A 24 kg induction generator needs a body that joins its front and rear ends, two folded steel trays 185.5 mm wide and 426 mm high whose outer faces are 506 mm apart, and leaves the right side open for assembly under a flat cover with six M3 screws; 40 are needed a year. From the middle of the generator's width, which is 190 mm with the 1.5 mm cover, and of its length, at the underside and with y to the back, two M6 bolts come from below at x ±66, y −215, and the transformer's M5 tie rods stand at x −25 and 35, y 94. A current sensor is screwed on from below with M4 at x 35 and 65, y −20, and a capacitor at x 14, y −108 and −62; the cover's screws lie at y −200, 0 and 200, 9 and 420 mm up.

Floor, left side and top can be one sheet, so no welds are needed between them. I fold it from 1.5 mm DC01, laser-cut flat with all its holes, which needs no tool at 40 a year. The section is a C, 429 mm high, and wraps the end trays; at 500 mm long it stops 3 mm short of each end's face, clear of the trays' bends.

At the open side, floor and top end in lips of 15 mm. They stiffen the long free edges and carry the cover's six screws. The lips are folded first and the large bends last, or the closed section would be in the press's way.

Sheet of 1.5 mm is too thin to tap. So lips, bolt holes and tie-rod holes are sized for clinch nuts: 4.2 mm for M3, 8.7 for M6 and 6.4 for M5. Sensor and capacitor have threads of their own and need only 4.5 mm clearance holes.

The model, in CadQuery:

```python
"""Generator shell. Top, left side and floor, with lips for the cover."""

import cadquery as cq

CLEAR = {3: 3.4, 4: 4.5, 5: 5.5, 6: 6.6, 8: 9}
CLINCH = {3: (6.3, 1.5, 4.2), 4: (7.9, 2, 5.4), 5: (8.7, 2, 6.4), 6: (11, 4, 8.7)}  # body, height, shank
GEN_W = 190
GEN_D = 506
GEN_H = 429
GEN_T = 1.5
GEN_LIP = 15
GEN_BOLTS = [(x, -215) for x in (-66, 66)]
CORE_AT = (5, 150)
TIE_X = 30
TIE_Y = -56
BLOCKER_AT = (14, -85)
BLOCKER_SCREWS = [(0, -23), (0, 23)]
SENSOR_AT = (50, -20)
SENSOR_SCREWS = [(-15, 0), (15, 0)]
GEN_COVER_SCREWS = [(y, z) for y in (-200, 0, 200) for z in (9, GEN_H - 9)]
TIE_RODS = [(k * TIE_X, TIE_Y) for k in (-1, 1)]

left, right = -GEN_W / 2, GEN_W / 2 - GEN_T  # outer faces
width, depth = right - left, GEN_D - 4 * GEN_T

# The bends have an inner radius of one sheet thickness
inside = (
    cq.Workplane("XY", origin=(left + GEN_T, 0, GEN_T))
    .box(width - 2 * GEN_T, depth, GEN_H - 2 * GEN_T, centered=(False, True, False))
    .edges("|Y")
    .fillet(GEN_T)
)
# The right side is open between the lips
opening = cq.Workplane("XY", origin=(right, 0, GEN_H / 2)).box(4 * GEN_T, depth, GEN_H - 2 * GEN_LIP)

shell = (
    cq.Workplane("XY", origin=(left, 0, 0))
    .box(width, depth, GEN_H, centered=(False, True, False))
    .edges("|Y")
    .fillet(2 * GEN_T)
    .cut(inside)
    .cut(opening)
)

# Cover screws in the lips
shell = (
    shell.copyWorkplane(cq.Workplane("YZ"))
    .pushPoints(GEN_COVER_SCREWS)
    .circle(CLINCH[3][2] / 2)
    .cutBlind(GEN_W)
)

# Holes in the floor
for d, points, place in [
    (CLINCH[6][2], GEN_BOLTS, (0, 0)),
    (CLINCH[5][2], TIE_RODS, CORE_AT),
    (CLEAR[4], SENSOR_SCREWS, SENSOR_AT),
    (CLEAR[4], BLOCKER_SCREWS, BLOCKER_AT),
]:
    shell = (
        shell.copyWorkplane(cq.Workplane("XY", origin=(*place, 0)))
        .pushPoints(points)
        .circle(d / 2)
        .cutBlind(GEN_T)
    )

result = shell
```
